Fingers work this lever to drive the pump of a hand sprayer, with up to 35 N at the middle of the finger face, 10,000 times. All positions are from its pivot axis. Two pins, 4 across and 23.6 over their ends, stand out from a tower 17.7 wide. The pump's plunger is 12.5 in front; its flat acetal head, 23.6 long and 5 wide, lies 4 below the pivot at rest and must go down 5.2 against up to 133 N. A fixed lintel, 16.9 wide, offers a rest stop 12 below and 32 in front. Under it stands a fixed plate, which the lever must straddle when squeezed: its face is 31 in front at the top, 24 below, and leans out to 34 in front at the foot; it is 11.6 wide down to 33 below, and widens to 17 by 39 below. The lever leaves the head through a window 22.2 wide, and the fingers have free room beyond 42 in front. 2,000,000 a year are needed.

To turn 35 N into 133 N, the finger face needs about four times the plunger's lever. The paddle is 44 long and 21 wide, crowned for the fingers, with its middle at a lever of 49. A 5.2 stroke at 12.5 then takes 24° of swing.

The lever is injection-moulded in PP with 1.8 walls. Its two arms thicken to 2.6 beside the tower, where they carry the eyes and cams. Each cam has a radius of 10, which keeps the contact on the plunger's head at roughly 30 MPa, and it runs into the arm through an R2.5 blend, since a sharp nook there would concentrate the stress.

Eyes of 4.2 turn on the pins. Grooves lead the pins in from behind, and the arms spread 0.75 a side to snap over their ends. Ledges inside the walls meet the lintel at rest. The arms splay slightly, so that the core draws.

The part in CadQuery (millimetres):

```python
"""Trigger, built about its pivot axis as it stands at half stroke, 12 degrees on from rest; its front is toward -Y.

The constants in _Y and _Z, and the paddle's corners, are places behind the axis of the sprayer's bottle and heights above its base.
"""

import cadquery as cq
from math import cos, radians, sin, tan

DRAFT = 0.6
SLOPE = tan(radians(DRAFT))
PLAY = 0.2  # between moulded faces that pass each other
PUMP_Y = 3
TRIGGER_W, TRIGGER_WALL, CROWN_R = 21, 1.8, 38
PADDLE_TOP, PADDLE_TIP, PADDLE_HEEL = (-26.4, 176.5), (-48, 138), (-25, 157)  # (y, z)
PIVOT_Y, PIVOT_Z, PIN_D, PIN_SPAN, PIVOT_CATCH, EYE_R, SWING = 15.5, 184, 4, 23.6, 0.75, 3.8, 24
ARM_T = 2.6
ARM_STEP = -24
ARM_TOP = 7.5
STOP_Y = -16.8
STOP_Z = 172
LEDGE_X = 6.3
CAM_R, CAM_ARM, CAM_RISE = 10, PIVOT_Y - PUMP_Y, 3.5  # its centre lies before and above the pivot at half stroke
NOOK_R = 2.5  # blends the cam into the arm's lower edge
TILT = radians(SWING / 2)  # from rest to half stroke


def mirrored(*corners):
    """The corners of an outline from those of its right half."""
    return [*corners, *[(-u, v) for u, v in corners[::-1] if u]]


def on_trigger(y, z):
    """A place on the trigger at rest, measured from its pivot as it stands at half stroke."""
    y, z = y - PIVOT_Y, z - PIVOT_Z
    return cq.Vector(y * cos(TILT) - z * sin(TILT), y * sin(TILT) + z * cos(TILT))


def trigger_side():
    """Corners of a side wall: along its lower edge from the tip past the cam to the eye, and along its top edge back to the paddle."""
    top, tip, heel = [on_trigger(*p) for p in (PADDLE_TOP, PADDLE_TIP, PADDLE_HEEL)]
    nook = (-CAM_ARM - 6.5, CAM_RISE - CAM_R + 2.6)  # where the lower edge runs into the cam, clear of the plunger's head
    lower = [(tip.x - 1, tip.y - 0.2), (tip.x + 4, tip.y + 0.2), (heel.x, heel.y), (nook[0] - 2.5, heel.y + 12), nook, (0.5, -EYE_R - 1), (2.8, -2.4)]
    upper = [(1, EYE_R - 0.2), (2 - CAM_ARM, ARM_TOP), (nook[0], ARM_TOP - 0.3), (top.x + 9, ARM_TOP - 4),
             (top.x + 5.5, top.y + 1.1), (top.x - 1, top.y - 0.2)]
    return lower, upper


def trigger_body(inset=0):
    """The crowned paddle with the splayed block of its arms behind it; inside the shroud the arms thicken outward."""
    top, tip = on_trigger(*PADDLE_TOP), on_trigger(*PADDLE_TIP)
    along = (top - tip).normalized()
    centre = tip + cq.Vector(along.y, -along.x) * CROWN_R
    half, swell = TRIGGER_W / 2 - inset, 0 if inset else ARM_T - TRIGGER_WALL
    plan = [(half + more + SLOPE * (y - tip.x), y) for more, y in ((0, tip.x - 1), (0, ARM_STEP - 4), (swell, ARM_STEP), (swell, 5))]
    crown = (
        cq.Workplane(cq.Plane((0, centre.x, centre.y), (1, 0, 0), (0, along.x, along.y)))
        .workplane(offset=-10)
        .circle(CROWN_R - inset)
        .extrude(110)
    )
    return (
        cq.Workplane("XY", origin=(0, 0, -70))
        .polyline(mirrored(*plan))
        .close()
        .extrude(140)
        .intersect(crown)
    )


def across():
    """A workplane for side profiles, to be extruded over twice the trigger's width."""
    return cq.Workplane("YZ", origin=(-TRIGGER_W, 0, 0))


def edge_at(y, z):
    """Selects the crosswise edge nearest to a corner of the side profile."""
    return cq.selectors.NearestToPointSelector((0, y, z))


lower, upper = trigger_side()
outer, inner = trigger_body(), trigger_body(TRIGGER_WALL)

# a ledge inside each wall comes up under the housing's lintel, and stops the trigger at rest
stop = on_trigger(STOP_Y, STOP_Z)
ledge_w, ledge_l = PIN_SPAN - LEDGE_X, 25
ledge = (
    cq.Workplane("XZ", origin=((LEDGE_X + PIN_SPAN) / 2, stop.x, stop.y - TRIGGER_WALL / 2))
    .rect(ledge_w, TRIGGER_WALL)
    .workplane(offset=ledge_l)
    .rect(ledge_w + 2 * ledge_l * SLOPE, TRIGGER_WALL + 2 * ledge_l * SLOPE)
    .loft()
)

# the cam is the lower half of a circle
cam = (
    across()
    .moveTo(-CAM_ARM - CAM_R, CAM_RISE)
    .threePointArc((-CAM_ARM, CAM_RISE - CAM_R), (-CAM_ARM + CAM_R, CAM_RISE))
    .close()
    .extrude(2 * TRIGGER_W)
)
arm = (
    across()
    .polyline(lower + upper)
    .close()
    .extrude(2 * TRIGGER_W)
    .edges(edge_at(*upper[3]))
    .fillet(4)
    .edges(edge_at(*upper[4]))
    .fillet(2.5)
    .union(cam)
    .edges(edge_at(*lower[4]))
    .fillet(NOOK_R)
    .union(across().circle(EYE_R).extrude(2 * TRIGGER_W))
    .cut(across().circle((PIN_D + PLAY) / 2).extrude(2 * TRIGGER_W))
)

trigger = outer.intersect(arm)
trigger = (
    trigger.edges("%LINE")
    .filter(lambda e: abs(e.Center().x) > 1)
    .sort(lambda e: e.Center().z)[:2]
    .fillet(1.5)
)
trigger = trigger.faces("%CYLINDER").sort(lambda f: f.Area())[-1].edges().fillet(0.9)
trigger = trigger.cut(inner.cut(ledge).cut(ledge.mirror("YZ")))

# grooves lead the pivot pins to the eyes, which spread and snap over them
groove = cq.Workplane("XY", origin=(0, EYE_R, 0)).box(PIN_SPAN - 2 * PIVOT_CATCH, 2 * EYE_R, PIN_D + 0.1)

result = trigger.cut(groove)
```
